On the nose of a robot vacuum's bumper, this piece frames the window of the obstacle sensor and is among the first things to touch a wall. All sizes are from the robot's upright axis and the floor. The bumper's skin has a radius of 150.5 mm at 24 mm height and 148 mm at 68 mm. It offers a recess 1 mm deep, 112.3 × 39.3 mm, from 25.35 mm up and with 7.15 mm corners, round an opening of 71 × 31.2 mm. The window is 63 × 23.2 mm and 1.2 mm thick, starts at 35.3 mm, and its outer face must lie at 153 mm radius, level with the bumper's foot. Four sensor lenses, 6 mm wide, look through it at 47 mm height, 7 and 20 mm to either side of the middle. The robot weighs 3 kg and meets furniture many times a day. We need 100,000 a year.

The window must stand several millimetres ahead of the skin, so the piece is a thin plate with a hollow raised nose. The plate is 1.2 mm thick. It fills the 1 mm recess and stands 0.2 mm proud.

The nose has a 2.2 mm wall at its front. The window's 1.2 mm seat leaves a ledge 1 mm thick behind it, for glue and to take a push on the window. The opening inside the ledge is 59.4 × 19.6 mm. The outer lenses end 23 mm from the middle, so the edge stays 6.7 mm clear of them.

PC-ABS is tough under repeated knocks and welds to a bumper of the same resin. The piece is injection moulded and drawn straight toward the nose. The flanks of the raised part slope back to the plate, except at its two upper corners, where the rounding runs straight along the draw for up to 1.6 mm, without draft. Nothing is undercut, so no slide is needed.

The model, in build123d:

```python
"""Surround."""

from build123d import *

DRAFT = 0.6


def grown(box, by):
    return box[0] - by, box[1] + by, box[2] - by, box[3] + by


BUMPER_R = 153
BUMPER_FOOT_R = 150.5
BUMPER_TOP_R = 148
LIP_Z = 24
SHOULDER_Z = 68
SURROUND = (-56, 56, 25.5, 64.5)
WINDOW = (-31.5, 31.5, 35.3, 58.5)
ACROSS = Plane.YZ  # outlines in (y, z), drawn along x
ALONG = Plane((0, 0, 0), (-1, 0, 0), (0, 1, 0))  # outlines in (-x, z), drawn along y


def poly(*points, r=0):
    turn = sum(a[0] * b[1] - b[0] * a[1] for a, b in zip(points, points[1:] + points[:1]))
    face = Face(Wire.make_polygon(points if turn > 0 else points[::-1]))
    return face.fillet_2d(r, face.vertices()) if r else face


def rect(x0, x1, y0, y1, r=0):
    return poly((x0, y0), (x1, y0), (x1, y1), (x0, y1), r=r)


def disc(d, at=(0, 0)):
    return Face(Wire.make_circle(d / 2, Plane((*at, 0))))


def flipped(outline):
    return outline.mirror(Plane.YZ)


def prism(outlines, start, end, draft=DRAFT, along="z"):
    """Outlines drawn from start to end, their sides leaning in by the draft. Along x they are in (y, z), along y in (x, z)."""
    solids = []
    for outline in outlines if isinstance(outlines, list) else [outlines]:
        for face in (flipped(outline) if along == "y" else outline).faces():
            face = face if face.normal_at().Z > 0 else -face
            way = Vector(0, 0, abs(end - start))
            solid = Solid.extrude_taper(face, way, draft) if draft else Solid.extrude(face, way)
            solid = solid if end > start else solid.mirror(Plane.XY)
            solids.append({"x": ACROSS, "y": ALONG, "z": Plane.XY}[along].location * Pos(0, 0, start) * solid)
    return solids


def turned(*profile, at=(0, 0)):
    """A profile of (radius, height) turned about an upright axis."""
    return Pos(*at) * Rot(0, 0, 90) * Solid.revolve(Plane.XZ.location * poly(*profile), 360, Axis.Z)


def trim(outline, start, end, along="z"):
    add(prism(outline, start, end, 0, along), mode=Mode.INTERSECT)


def remove(*solids):
    add(list(solids), mode=Mode.SUBTRACT)


def bumper_skin(depth):
    """The bumper's upright wall, that far under its surface."""
    lean = (BUMPER_FOOT_R - BUMPER_TOP_R) / (SHOULDER_Z - LIP_Z)
    return turned((0, 0), (BUMPER_FOOT_R + lean * LIP_Z - depth, 0), (BUMPER_FOOT_R - lean * (90 - LIP_Z) - depth, 90), (0, 90))


def face_of(box, r, along="y"):
    """An outline on the nose, or on the right flank, drawn through the bumper."""
    return prism(rect(*box, r=r), -160, -125, 0, along)[0]


def nose_boss(depth):
    with BuildPart() as boss:
        add(turned((0, 25 + depth), (148.4 - depth, 25 + depth), (BUMPER_R - depth, 32 + depth / 2), (BUMPER_R - depth, 61 - depth / 2), (147 - depth, 64.6 - depth), (0, 64.6 - depth)))
        trim(poly((-27, -156 + 1.3 * depth), (27, -156 + 1.3 * depth), (55, -133.3 + 1.3 * depth), (-55, -133.3 + 1.3 * depth)), 0, 90)
        add(face_of(grown((-46, 46, 26.3, 64), -depth), 9 - depth), mode=Mode.INTERSECT)
    return boss.part


with BuildPart() as surround:
    add(face_of(SURROUND, 7).intersect(bumper_skin(-0.2)))
    add(nose_boss(0))
    remove(bumper_skin(1), nose_boss(2.2))
    remove(face_of(grown(WINDOW, 0.15), 2.15).cut(*prism(disc(2 * BUMPER_R - 2.4), 0, 90, 0)), face_of(grown(WINDOW, -1.8), 1))

result = surround.part
```
